Two fans stand one behind the other in a server module. Something must join them at each corner, keep them apart and damp what passes between them.

- The fans' faces are 4 mm apart.
- Each corner flange is 4 mm thick, with a hole of 4.4 mm that opens to 4.5 at the face.
- Behind each flange 30 mm is free up to the next flange, but another fastener comes from that side: 15 mm is ours.
- At one corner a cable guide must grip the joint between the fans. Its eye has a bore of 6.4 mm and is 3.6 mm high.
- Each fan weighs under 0.25 kg and turns at 16,000 rpm, which shakes at 267 Hz.
- Air is 0 to 60 °C.
- Fitting is by hand, from the open sides of the fans.
- Four a module, 400,000 a year.

A soft piece that snaps into both holes needs no screws and leaves no hard path between the fans. Silicone of about 50 Shore A stays soft over the whole temperature range.

The middle is a collar, 6.6 across and 4 long: it sets the gap, and the guide's 6.4 eye grips it by 0.2. On each side a neck of 4.4 fills the flange's hole, followed by a barb of 6 that stands 0.8 over the hole's edge all round.

The barb has to pass a 4.4 hole, which is 54% of its own section. Rubber hardly compresses, so it must stretch to nearly twice its length. A tail at each end, 3 across and 12 long, gives the fingers or pliers a hold for that. Barb and tail end 14.5 behind the flange, inside the 15 allowed, so the tail need not be cut off.

The piece is pressed in a two-part mould that opens through its axis.

The model, in FreeCAD:

```python
"""Rubber coupler."""

import FreeCAD as App
import Part
from FreeCAD import Vector

FAN_HOLE = 4.4
FLANGE = 4
FAN_GAP = 4
COLLAR_D = 6.6
BARB_D = 6
BARB_H = 2.5
TAIL_D, TAIL_L = 3, 12  # each barb is pulled home by its tail, which stays between the flanges


def stem(z):
    """From a collar at height z through a fan's flange to the barb behind it, and its tail."""
    r, end = FAN_HOLE / 2, z + FLANGE
    tip = end + BARB_H + TAIL_L
    return [(COLLAR_D / 2, z), (r, z), (r, end), (BARB_D / 2, end), (BARB_D / 2, end + 0.5),
            (TAIL_D / 2, end + BARB_H), (TAIL_D / 2, tip - 1), (TAIL_D / 2 - 0.5, tip), (0, tip)]


half = stem(FAN_GAP / 2)

points = [Vector(r, 0, -z) for r, z in half[::-1]] + [Vector(r, 0, z) for r, z in half]
profile = Part.Face(Part.makePolygon(points + points[:1]))

result = profile.revolve(Vector(0, 0, 0), Vector(0, 0, 1), 360)
Part.show(result)
```
